A syringe pump's drive frame needs a rear upright between its base and its top shelf, 63 mm apart; 1,500 a year. Both have M3 screw holes 13 mm either side of centre. Heights are from the base. A sensor bracket lies on the right edge, 17.5 mm from centre, held by M3 screws at 11 and 42 mm and guided by two 3 x 10 mm pegs at 19.8 and 30.7 mm. The pegs must end 0.3 mm short of a cover 21.3 mm from centre. Two circuit boards, 35 mm apart, are held by M3 screws at 53.5 mm, one each side. A sensor plug that needs a 10 mm hole passes front to rear at 54 mm, 3 mm right of centre. A motor slides to 3.5 mm behind the screw line, and a carriage comes within 9 mm in front. A stalled drive pulls the upright with 150 N.

The neighbours settle the width, 35 mm, and the height, 63 mm. Thickness is the free choice. At 6 mm the rear face stays 0.5 mm clear of the motor at its foremost, and 1.5 mm of metal remains beside each M3 thread in the ends and edges.

It is milled from 6061 bar, with the ends square because they set the shelf parallel to the base. All M3 threads are 6 mm deep, twice their diameter.

The peg holes are 2.98 mm for a press fit and 7.5 mm deep. That leaves 1 mm below a peg pressed in 6.5 mm, where it stands 0.3 mm short of the cover. The plug's hole opens to 12 mm at both faces, so the lead does not rub on a sharp edge.

The part in CadQuery (millimetres):

```python
"""Post."""

import cadquery as cq

UNF, UNC = 6.35, 2.845  # 1/4-28 UNF; 4-40 UNC, the lock screws of a D-sub
PITCH = {2: 0.4, 2.5: 0.45, 3: 0.5, 4: 0.7, UNF: 0.907, UNC: 0.635}
RUN_OUT = 1  # drilled below the thread of a blind hole
PIN_TIGHT = 0.02
WIDTH = 45
SHEET = 1.2
INSIDE = WIDTH / 2 - SHEET
BASE_H = 14
SHELF_Z = 77
POST_Y, POST_T, POST_W, POST_SCREW_X, POST_THREAD = 54, 6, 35, 13, 6
POST_H, WIRE_AT, WIRE_HOLE, WIRE_MOUTH = SHELF_Z - BASE_H, (3, 68), 10, 12  # the home sensor's plug passes this hole
BRACKET_SCREWS_Z, PEGS_Z, PEG_D, PEG_L = (25, 56), (33.8, 44.7), 3, 10
PEG_DEPTH = POST_W / 2 + PEG_L - INSIDE + 0.3  # the pegs guide the bracket, and end 0.3 short of the cover so that it slides off
BOARD_Y = 113.4
BOARD_Z = 63
POST_HOLE = (BOARD_Y - POST_Y, 4.5)


def tapped(points, d, depth):
    """A blind thread at each current point."""
    return points.cboreHole(d - PITCH[d], d, depth, depth + RUN_OUT)


post = cq.Workplane("XY").box(POST_W, POST_T, POST_H, centered=(True, True, False))

for face in ("<Z", ">Z"):
    screws = post.faces(face).workplane(origin=(0, 0, 0)).pushPoints([(s * POST_SCREW_X, 0) for s in (-1, 1)])
    post = tapped(screws, 3, POST_THREAD)

screws = post.faces(">X").workplane(origin=(0, 0, 0)).pushPoints([(0, z - BASE_H) for z in BRACKET_SCREWS_Z])
post = tapped(screws, 3, POST_THREAD)

post = (
    post.faces(">X")
    .workplane(origin=(0, 0, 0))
    .pushPoints([(0, z - BASE_H) for z in PEGS_Z])
    .hole(PEG_D - PIN_TIGHT, PEG_DEPTH + RUN_OUT)
)

for face in ("<X", ">X"):
    screws = post.faces(face).workplane(origin=(0, 0, 0)).pushPoints([(0, BOARD_Z + POST_HOLE[1] - BASE_H)])
    post = tapped(screws, 3, POST_THREAD)

post = (
    post.faces("<Y")
    .workplane(origin=(0, 0, 0))
    .pushPoints([(WIRE_AT[0], WIRE_AT[1] - BASE_H)])
    .hole(WIRE_HOLE)
    .faces("<Y or >Y")
    .edges("%CIRCLE")
    .chamfer((WIRE_MOUTH - WIRE_HOLE) / 2)
)

result = post
```
